Each pole of a toaster's mains switch has one moving contact, pushed shut by a plastic cam and opening by itself. Datum: the circuit board's top face, at the contact's own mid-plane; y points toward the fixed contact.

- Board: 1.6 mm thick, two 1.5 mm holes 4 mm apart, for soldering.
- An insulating holder grips the lowest 4.5 mm.
- A bought silver-nickel button, 3 mm across and 1 mm high, is welded on at 33.3 mm. The fixed contact's button has its face at y 4.95. It sits on a springy phosphor bronze strip, 0.5 mm thick and 6 mm wide, held in the same holder, which gives way about 1.2 mm at 1 N.
- Open gap: at least 3 mm.
- The cam comes down on the -y side. Its lead-in starts at y -3.2; its final straight flank stands at y 4.6, from 35.8 to 40 mm up.
- Contact force about 1 N, at 5 A and 230 V.
- Two per toaster, 400,000 a year.

This is a spring, a conductor and a soldered terminal at once, which points to phosphor bronze. It is stamped 0.3 mm thick and 6 mm wide in a progressive die, and tinned for soldering.

The strip stands straight, so with a 1 mm button the open gap is 3.8 mm. Above the button it bends about 1.6 mm toward the cam and back again. This rounded nose rides on the cam, and its sloped upper side lets the cam slide in from above without stubbing.

The cam throws the nose about 6.3 mm. Over 33 mm of free length, 3 x E x t x deflection / (2 x length²) gives at most 290 MPa, so the strip must be ordered in a spring temper. The bends have an inside radius of 0.9 mm, three thicknesses, to suit hard strip.

Two pins 1.2 mm wide go into the board and keep the leaf from twisting.

The part in FreeCAD (millimetres):

```python
"""Contact leaf. Its y points toward the fixed contact. The cam works on the nose above the button."""

import math
import FreeCAD as App
import Part
from FreeCAD import Vector

LEAF_T = 0.3
LEAF_H = 35.5
LEAF_W = 6
LEAF_NOSE = 2
PIN_PITCH = 4

half = LEAF_T / 2
miter = half * math.tan(math.radians(22.5))
diagonal = half * math.sqrt(2)
tip = half / math.sqrt(2)
inner_r = 3 * LEAF_T
outer_r = inner_r + LEAF_T

# Corners of the strip's outline, as (y, z)
heel_back = (-half, LEAF_H - miter)
heel_front = (half, LEAF_H + miter)
nose_back = (-LEAF_NOSE - diagonal, LEAF_H + LEAF_NOSE)
nose_front = (-LEAF_NOSE + diagonal, LEAF_H + LEAF_NOSE)
end_y, end_z = 0.5, LEAF_H + 2 * LEAF_NOSE + 0.5

outline = [
    (half, 0),
    heel_front,
    nose_front,
    (end_y + tip, end_z - tip),
    (end_y - tip, end_z + tip),
    nose_back,
    heel_back,
    (-half, 0),
    (half, 0),
]
profile = Part.makePolygon([Vector(-LEAF_W / 2, y, z) for y, z in outline])
leaf = Part.Face(profile).extrude(Vector(LEAF_W, 0, 0))

# Bends
for (y, z), radius in [
    (heel_back, inner_r),
    (heel_front, outer_r),
    (nose_front, inner_r),
    (nose_back, outer_r),
]:
    corner = Part.Vertex(0, y, z)
    edge = min(leaf.Edges, key=lambda e: e.distToShape(corner)[0])
    leaf = leaf.makeFillet(radius, [edge])

solder_pins = [
    Part.makeBox(1.2, LEAF_T, 3, Vector(x - 1.2 / 2, -half, -3))
    for x in (-PIN_PITCH / 2, PIN_PITCH / 2)
]

result = leaf.multiFuse(solder_pins).removeSplitter()
Part.show(result)
```
